The motor of a micro servo needs a pinion on its 0.8 mm steel shaft to drive a moulded nylon wheel of 47 teeth, module 0.2, 20° pressure angle, a profile shifted inward by half a module and 9.62 mm across the tips, on an axis 5.6 mm away. Measured from the motor's front face, a boss takes up the first 0.6 mm, the wheel's teeth lie from 1.0 to 1.8 mm, and the shaft ends at 2.1 mm; motor and pinion are later pushed together through a 3.04 mm hole. It runs at up to 24,000 rpm both ways, passes 0.65 mN m at stall, is greased, and 30,000 a year are wanted.

At 5.6 mm and module 0.2 the two gears share 56 teeth, which leaves nine here. Nine teeth at 20° would be undercut, so the profile is shifted outward by half a module. That gives 2.36 mm over the tips, which still passes the 3.04 mm hole.

The tooth load is small, 0.65 mN m / 0.9 mm = 0.7 N. The grip on the shaft is what decides the material: between bore and roots only 0.33 mm is left, and plastic that thin would creep loose. Brass holds a press of 0.01 mm in a 0.79 mm bore.

Drawn pinion wire already has the teeth, so each piece is only faced, drilled, parted and reamed. It is 1.4 mm long, from 0.7 to 2.1 mm above the motor, and so overlaps the wheel by 0.3 mm at each side. A 0.1 mm chamfer leads the shaft in.

The part in CadQuery (millimetres):

```python
"""Pinion. It stands on its motor end: z = 0 lies 0.7 mm above the motor's front face, and z points away from the motor."""

import math
import cadquery as cq

MESHES = [(0.2, 9, 47), (0.2, 11, 49), (0.25, 11, 37), (0.4, 7, 23)]  # module, pinion, wheel
BACKLASH, SWELL = 0.03, 0.04  # of each mesh, and more on the nylon wheel that this pinion drives, which swells in damp
PROFILES = [(20, 0.5, 0.9, 1.05, 0.3), (20, 0.5, 0.95, 1.15, 0.25), (25, 0.6, 0.83, 1.2, 0.15), (25, 0.4, 0.85, 1.15, 0.15)]
PRESS = 0.01
PINION_L = 1.4
PINION_CHAMFER = 0.1
MOTOR_SHAFT = 0.8
PINION_BORE = MOTOR_SHAFT - PRESS


def polar(r, degrees):
    return r * math.cos(math.radians(degrees)), r * math.sin(math.radians(degrees))


def tip_radius(mesh, pinion):
    (module, small, large), (_, shift, small_tip, large_tip, _) = MESHES[mesh], PROFILES[mesh]
    return module * (small / 2 + shift + small_tip if pinion else large / 2 - shift + large_tip)


def teeth(z, mesh, pinion, toward):
    """The involute outline of a mesh's pinion or wheel. A wheel has a tooth, a pinion a gap, toward its mate."""
    module, count = MESHES[mesh][0], MESHES[mesh][1 if pinion else 2]
    degrees, shift, _, _, root_gap = PROFILES[mesh]
    shift, alpha, pitch = shift if pinion else -shift, math.radians(degrees), 360 / count
    base, tip = module * count / 2 * math.cos(alpha), tip_radius(mesh, pinion)
    root = module * (sum(MESHES[mesh][1:]) / 2 - root_gap) - tip_radius(mesh, not pinion)
    thinning = BACKLASH / 2 + (SWELL if mesh == 0 and not pinion else 0)
    thickness = math.pi / 2 + 2 * shift * math.tan(alpha) - thinning / module
    involute = lambda angle: math.tan(angle) - angle
    pressure = lambda r: math.acos(min(base / r, 1))
    half = lambda r: math.degrees(thickness / count + involute(alpha) - involute(pressure(r)))
    # The root is one full round, tangent to both flanks at the radius heel
    heel = root
    for _ in range(20):
        gap = math.radians(pitch / 2 - half(heel))
        heel = root / math.cos(gap) + heel * math.tan(gap) * math.tan((math.pi / 2 - pressure(heel) - gap) / 2)
    foot = max(base, heel)
    radii = [foot + (tip - foot) * (k / 4) ** 1.5 for k in range(5)]
    outline = cq.Workplane("XY", origin=(0, 0, z)).moveTo(*polar(heel, toward + pinion / 2 * pitch - half(foot)))
    for k in range(count):
        middle = toward + (k + pinion / 2) * pitch
        if heel < base:
            outline = outline.lineTo(*polar(base, middle - half(base)))
        outline = (
            outline.spline([polar(r, middle - half(r)) for r in radii[1:]], includeCurrent=True)
            .threePointArc(polar(tip, middle), polar(tip, middle + half(tip)))
            .spline([polar(r, middle + half(r)) for r in radii[-2::-1]], includeCurrent=True)
        )
        if heel < base:
            outline = outline.lineTo(*polar(heel, middle + half(base)))
        outline = outline.threePointArc(polar(root, middle + pitch / 2), polar(heel, middle + pitch - half(foot)))
    return outline.close()


pinion = (
    teeth(0, 0, True, 180)
    .extrude(PINION_L)
    .faces("<Z")
    .workplane(origin=(0, 0, 0))
    .cskHole(PINION_BORE, PINION_BORE + 2 * PINION_CHAMFER, 90)
)

result = pinion
```
